Two halves of an oval plinth meet on a bar counter, and this part holds them together at each end of the oval.

- Datum: the vertical seam, at counter level.
- Wall: 2 mm sheet, 95 mm high, curved to a 178 mm outside radius.
- Threads: one M4 nut in each half, 3.2° to either side of the seam (10 mm) and 14 mm up. Each points straight at the centre of the curve.
- An edge strip runs along the wall's foot, 14 mm high and 12 mm proud. It stops 21.7 mm from the seam on both sides.
- Up to 40 mm of free space in front of the wall.
- Fitted last and removed for service from the front, with a hex key.
- In plain view, wiped daily, knocked by glasses.
- 2,000 a year.

The catch only has to bridge a seam and look tidy, so I mould it in PC-ABS and paint it like the plinth. It is 42 mm wide, which fills the gap between the edge strips to 0.7 mm on each side, and 32 mm high with a rounded top. At 13 mm it stands 1 mm prouder than the strips and sits between their ends. The back follows the wall's curve.

The two screws aren't parallel: each leans by 3.2°. Drilled straight, their heads would sit on one edge. The head seats lean with the screws, 9 mm out from the wall. The recesses in front widen by 4.2° a side and the holes widen towards the wall, so the mould still opens in one direction, without slides.

Inside it is hollow, with 2.5 mm walls, a boss round each screw and a level 1.5 mm rib that ties both bosses to the side walls.

The part in CadQuery (millimetres):

```python
"""Plinth catch."""

import math
import cadquery as cq

CLEAR = {3: 3.4, 4: 4.5, 5: 5.5, 6: 6.6, 8: 9, 10: 11}
WALL = 2.5
MOULD_DRAFT = 1
PLINTH_WIDE = 356
CATCH_WIDE, CATCH_HIGH, CATCH_THICK, CATCH_SCREW_Z, CATCH_SCREW_ANGLE = 42, 32, 13, 14, 3.2


def front(x, y=0, z=0):
    return cq.Plane(origin=(x, y, z), xDir=(0, 1, 0), normal=(1, 0, 0))


def rise(high, draft=MOULD_DRAFT):
    return high * math.tan(math.radians(draft))


def peg(plane, d, high, draft=MOULD_DRAFT):
    """A moulded boss or recess, d across on the plane, that widens by its draft."""
    return cq.Solid.makeCone(d / 2, d / 2 + rise(high, draft), high, plane.origin, plane.zDir)


def rib(plane, size, high, draft=MOULD_DRAFT):
    """A moulded rib of that size on the plane, which widens by its draft."""
    wider = [v + 2 * rise(high, draft) for v in size]
    return cq.Workplane(plane).rect(*size).workplane(offset=high).rect(*wider).loft(ruled=True)


def catch_seat(angle, out=0):
    """Where a screw enters a round end of the plinth, with that end's face at the origin."""
    a = math.radians(angle)
    r = PLINTH_WIDE / 2 + out
    return cq.Plane(
        origin=(r * math.cos(a) - PLINTH_WIDE / 2, r * math.sin(a), CATCH_SCREW_Z),
        xDir=(-math.sin(a), math.cos(a), 0),
        normal=(math.cos(a), math.sin(a), 0),
    )


CATCH_SEATS = [catch_seat(s * CATCH_SCREW_ANGLE, CATCH_THICK - 4) for s in (1, -1)]


def catch_body(wall=0):
    """Drafted sides and a bevelled face, or the room behind them."""
    thick, bevel = CATCH_THICK + 2 - wall, 4 - 0.6 * wall
    outlines = []
    for x, inset in ((0, wall), (thick - bevel, wall + rise(thick)), (thick, wall + bevel)):
        low, high = wall + rise(x), CATCH_HIGH - inset
        outline = (
            cq.Sketch()
            .push([(0, (low + high) / 2)])
            .rect(CATCH_WIDE - 2 * inset, high - low)
            .reset()
            .vertices(">Y")
            .fillet(18 - inset)
            .reset()
            .vertices("<Y")
            .fillet(1.5)
            .reset()
        )
        outlines.append(outline.moved(cq.Location(cq.Vector(0, 0, x))))
    return cq.Workplane(front(-2)).placeSketch(*outlines).loft(ruled=True)


def make_plinth_catch():
    """Bridges the seam at each end, with a screw in each half."""
    bosses = [front(-2, seat.origin.y, CATCH_SCREW_Z) for seat in CATCH_SEATS]

    room = catch_body(WALL)
    for boss in bosses:
        room = room.cut(peg(boss, 9.5, CATCH_THICK + 2))
    for boss in bosses:
        room = room.cut(peg(front(CATCH_THICK - 4 - WALL, boss.origin.y, CATCH_SCREW_Z), 13.5, 6))
    room = room.cut(rib(front(-2, 0, CATCH_SCREW_Z), (CATCH_WIDE, 1.5), CATCH_THICK + 2))

    plinth = (
        cq.Workplane("XY", origin=(-PLINTH_WIDE / 2, 0, -1))
        .circle(PLINTH_WIDE / 2)
        .extrude(CATCH_HIGH + 2)
    )
    catch = catch_body().cut(room).cut(plinth)
    for seat in CATCH_SEATS:
        catch = catch.cut(peg(seat, 8.6, 6, CATCH_SCREW_ANGLE + MOULD_DRAFT))
    for boss in bosses:
        catch = catch.cut(peg(boss, CLEAR[4] + 1.3, CATCH_THICK - 1, -CATCH_SCREW_ANGLE))
    return catch


result = make_plinth_catch()
```
